In each pole of a circuit breaker, a small link passes the handle's push to a latch. Heights are from the pole's mid plane.
- Handle: a blind hole, 1.7 mm in diameter, from 0.9 above to 2.1 below.
- Latch: a through hole, 1.7 mm in diameter, from 0.76 above to 1.9 below.
- The two holes are parallel and 9.46 mm apart when switched on. Both parts turn about the link's ends.
- Load: 16 N along the line between the holes, pressing them toward each other.
- The link drops in from above. A rib of the lid then crosses 4.0 above the mid plane.
- No lubrication, and some dust from the arc.
- 400,000 a year.

Both holes open upward and the link drops in, so a U of round wire does the job: its legs are the pivots and need no rivets. It is bent from 1.5 mm stainless wire, which needs no plating that could wear off in the holes.

The legs stand 9.46 mm apart. The crossbar's centre lies 3 mm above the mid plane, so its top is 0.25 mm under the lid's rib and the link can't climb out. The legs end 1.9 mm below, 0.2 clear of the blind hole's floor.

The bends have a centreline radius of 1.8 mm. The legs are therefore straight from 1.2 mm above the mid plane down, before they enter either hole.

The load acts about 3.6 mm below the crossbar: 16 × 3.6 = 58 Nmm on a section modulus of 0.33 mm³, or 175 MPa. Even annealed 304 yields only at about 210. Wire of 1.2 mm would see about 340.

CAD program (build123d, mm):

```python
"""Link. The origin lies on the axis of the latch's leg, level with the crossbar's centre: 3 mm above the pole's mid plane. z points up."""

from math import atan2, cos, degrees, dist, radians, sin
from build123d import *

def polar(r, angle, centre=(0, 0)):
    return centre[0] + r * cos(radians(angle)), centre[1] + r * sin(radians(angle))


def heading(a, b):
    return degrees(atan2(b[1] - a[1], b[0] - a[0]))


MID = 46.5  # how far up the breaker the handle's axle lies; not the pole's mid plane
AXLE = (56, MID)
LINK_END = (51.6, 32.2)
CRANK_R = 5.7
OVER_CENTRE = 12
LINK_D = 1.5
LINK_LEG = 4.9
LINK_BEND = 1.8
CRANK_ON = heading(AXLE, LINK_END) + OVER_CENTRE
CRANK = polar(CRANK_R, CRANK_ON, AXLE)
LINK_L = dist(CRANK, LINK_END)


def wire_along(edges, d):
    path = Wire(edges)
    return Solid.sweep(Face(Wire.make_circle(d / 2, Plane(path @ 0, z_dir=path % 0))), path, is_frenet=False)


with BuildPart() as link:
    with BuildLine(Plane.XZ) as path:
        FilletPolyline((0, -LINK_LEG), (0, 0), (LINK_L, 0), (LINK_L, -LINK_LEG), radius=LINK_BEND)
    add(wire_along(path.edges(), LINK_D))

result = link.part
```
